A hand-carried loading ramp has two aluminium side rails, and each needs an end piece that brings it down to the ground. Datum: the underside at the rail's end.

- The rail's end is cut square, 80 mm high and 30 mm wide. The rail is hollow, with flanges 14 mm thick at top and bottom and webs of 4 mm. The end piece joins it there, with the undersides in line.
- Between the two end pieces lies a ribbed tread plate. Its top falls from about 58 mm at the rail's end to 10 mm at 223 mm. It is welded to the end pieces' inner faces, which must stand above it everywhere to keep wheels on.
- The tip rests on the ground and takes 6.1 kN upward.
- Hands hold the ramp here, so no sharp edges.
- Low weight matters. 480 a year.

I follow the tread plate down with a solid wedge: 225 mm long, 80 mm high at the rail and 14 mm at the tip. That keeps it 4 mm above the plate at the tip and over 20 mm at the rail, as a kerb.

All 480 have the same side view, so that view becomes the extrusion's profile, and slices 30 mm thick are sawn from it. No slope has to be cut. The alloy is 6061-T6, which welds to the rail. Tumbling takes off the sharp edges.

Loaded at the tip, a tapered piece is not worst at its root. The highest stress is where the depth has doubled to 28 mm, 48 mm from the tip: 6,100 x 48 / 3,920 mm³ = 75 MPa. The tread plate's weld softens the metal there, which then yields at about 110 MPa; that leaves a factor of 1.5. At the rail's end the stress falls to 43 MPa in the end piece and 54 MPa in the hollow rail.

The weld between those two needs more depth than square ends give. Between those it would reach only some 4 mm into the rail's 14 mm flanges and carry 6,100 x 225 / 14,900 mm³ = 92 MPa, too close to the softened metal's 110. So the profile has a bevel of 10 mm at 45 degrees at the top and bottom of that end. Filled, these bring the weld down to 6,100 x 225 / 22,100 mm³ = 62 MPa.

CAD program (CadQuery, mm):

```python
"""Rail toe.

The rail's end lies at x = -805 and the tip at x = -1030; y runs up from the underside, and z across from the middle.
"""

import cadquery as cq

RAMP_RAIL = (80, 30, 4, 14)
RAIL_END_X = -805
TOE_X = -1030
WELD_BEVEL = 10  # at 45 degrees, at the top and bottom of the rail's end; the weld fills it

TOP_BEVEL = WELD_BEVEL / (1 + (RAMP_RAIL[0] - 14) / (RAIL_END_X - TOE_X))  # the upper bevel's length along x, shorter as the top slopes
RAIL_TOE = [(TOE_X, 0), (RAIL_END_X - WELD_BEVEL, 0), (RAIL_END_X, WELD_BEVEL), (RAIL_END_X, RAMP_RAIL[0] - WELD_BEVEL),
            (RAIL_END_X - TOP_BEVEL, RAMP_RAIL[0] - WELD_BEVEL + TOP_BEVEL), (TOE_X, 14)]

result = cq.Workplane("XY").polyline(RAIL_TOE).close().extrude(RAMP_RAIL[1] / 2, both=True)
```
